Customers take their food and parcels out of this bin. It hangs in the robot's deck and must hold at least 35 litres and 20 kg. Datum: the centre of the deck's opening, on the deck's top face.

The opening is 366 × 502 mm, the longer side fore and aft, with 48 mm corners. Cables cross 270 mm below the deck. Four M4 threads in the deck are free for this part, at x = ±60, y = -268 and 266. Four M6 screw heads, 10.5 mm across, stand 0.8 mm proud of the deck at x = ±105 on the same lines. Parts of the lid move beyond x = ±200. Under the deck, the ends of two M5 screws reach to y = -250 and 248, at x = 105 and 32 mm down. A foam seal, 9 mm wide, will be stuck round the bin's mouth, and the lid presses on it, so that band must be flat and unbroken. The shut lid's underside lies 8 mm above the deck, and the pressed seal takes 5.5 mm of that.

It gets wiped out daily. -10 to 40 °C. 500 a year.

A smooth one-piece bin is easiest to wipe, and at 500 a year a forming tool suits it better than a mould of this depth. I vacuum form it in ABS, from 8 mm sheet in a hollow tool.

The sheet is that thick because 0.177 m² of it over the mouth becomes 0.56 m² of walls and floor, 3.2 times as much. From 2.5 mm sheet they would average only 0.8 mm, and the corners less. From 8 mm they average 2.5 mm, which the model shows throughout, though the corners still get less. The flange hardly stretches, so it is milled down from above to 2.5 mm, or the lid would not shut. The mouth's edge is then rounded by 0.5 mm for the customers' hands. A larger round would run under the seal, which starts 0.5 mm from the edge.

The body is 360 × 496 mm at the top, so it drops through the opening with 3 mm all round, and 265 mm deep, which stays above the cables. The walls lean 3 degrees to leave the tool, which also keeps them 1.7 mm clear of the nearer M5 screw. Corners of 45 mm and a 25 mm radius round the floor help the sheet to stretch evenly, and leave no corner for dirt. About 42 litres remain.

A flange of 396 × 560 mm rests on the deck and carries the 20 kg. At the sides it is 18 mm wide, enough for the seal. At the ends it is 32 mm wide, so the screws lie outside the seal. Four 4.5 mm holes take them, and four 12 mm holes clear the heads on the deck.

The part in FreeCAD (millimetres):

```python
"""Cargo tub. The origin lies on the floor under the robot's middle axle, with forward along -y; the brief's datum is at (0, -22, 577.5)."""

import math

import FreeCAD as App
import Part
from FreeCAD import Vector

SHELL_T = 2.5
DECK_Z = 575
FLOOR_Z = DECK_Z + SHELL_T
TUB_Y, TUB_SIZE, TUB_R, TUB_DEPTH, TUB_DRAFT, TUB_T, TUB_FLANGE = -22, (360, 496), 45, 265, 3, 2.5, (396, 560)  # of 8 mm sheet: TUB_T is the walls' average, and the flange is milled to it
TUB_EDGE = 0.5  # radius of the mouth's edge; the seal's flat band starts beyond it
POST_X = 105
POST_Y = (-290, 244)
TUB_SCREW_X, HEAD_HOLES = 60, {4: 9, 6: 12}  # heads that bear on metal lie in these holes of the plastic above
CLEAR = {3: 3.4, 4: 4.5, 5: 5.5, 6: 6.6, 8: 9}
POSTS = [(s * POST_X, y) for y in POST_Y for s in (1, -1)]
TUB_SCREWS = [(s * TUB_SCREW_X, y) for y in POST_Y for s in (1, -1)]
TUB_HOLES = [(*p, HEAD_HOLES[6]) for p in POSTS] + [(*p, CLEAR[4]) for p in TUB_SCREWS]


def rounded_rectangle(size, radius, inset, z):
    """A rounded rectangle about the tub's axis, inset from the given size."""
    x, y = size[0] / 2 - radius, size[1] / 2 - radius  # the corners' centres
    r = radius - inset
    up = Vector(0, 0, 1)
    return Part.Wire([
        Part.makeLine(Vector(x + r, TUB_Y - y, z), Vector(x + r, TUB_Y + y, z)),
        Part.makeCircle(r, Vector(x, TUB_Y + y, z), up, 0, 90),
        Part.makeLine(Vector(x, TUB_Y + y + r, z), Vector(-x, TUB_Y + y + r, z)),
        Part.makeCircle(r, Vector(-x, TUB_Y + y, z), up, 90, 180),
        Part.makeLine(Vector(-x - r, TUB_Y + y, z), Vector(-x - r, TUB_Y - y, z)),
        Part.makeCircle(r, Vector(-x, TUB_Y - y, z), up, 180, 270),
        Part.makeLine(Vector(-x, TUB_Y - y - r, z), Vector(x, TUB_Y - y - r, z)),
        Part.makeCircle(r, Vector(x, TUB_Y - y, z), up, 270, 360),
    ])


def basin(size, top, depth, radius, foot, inset):
    """The drafted block of a formed tray, inset from its outside."""
    height = depth - inset
    bottom = top - height
    draft = height * math.tan(math.radians(TUB_DRAFT))
    block = Part.makeLoft([
        rounded_rectangle(size, radius, inset + draft, bottom),
        rounded_rectangle(size, radius, inset, top),
    ], True, True)
    edges = [e for e in block.Edges if abs(e.CenterOfMass.z - bottom) < 1e-3]
    return block.makeFillet(foot - inset, edges)


TUB = dict(size=TUB_SIZE, top=FLOOR_Z + TUB_T, depth=TUB_DEPTH, radius=TUB_R, foot=25)


def rim_edges(shape, size, z):
    """The edges at height z that lie within the flange's outline."""
    return [
        e for e in shape.Edges
        if abs(e.CenterOfMass.z - z) < 1e-3
        and abs(e.CenterOfMass.x) < size[0] / 2 + 1
        and abs(e.CenterOfMass.y - TUB_Y) < size[1] / 2 + 1
    ]


def tray(shape, wall):
    under = shape["top"] - wall
    flange = Part.makeBox(*TUB_FLANGE, wall, Vector(-TUB_FLANGE[0] / 2, TUB_Y - TUB_FLANGE[1] / 2, under))
    formed = basin(**shape, inset=0).fuse(flange).removeSplitter()
    formed = formed.makeFillet(0.8 * wall, rim_edges(formed, shape["size"], under))
    return formed.cut(basin(**shape, inset=wall)).removeSplitter()


tub = tray(TUB, TUB_T)
tub = tub.makeFillet(TUB_EDGE, rim_edges(tub, TUB_SIZE, TUB["top"]))
tub = tub.cut([Part.makeCylinder(d / 2, TUB_T, Vector(x, y, FLOOR_Z)) for x, y, d in TUB_HOLES])

result = tub
Part.show(result)
```
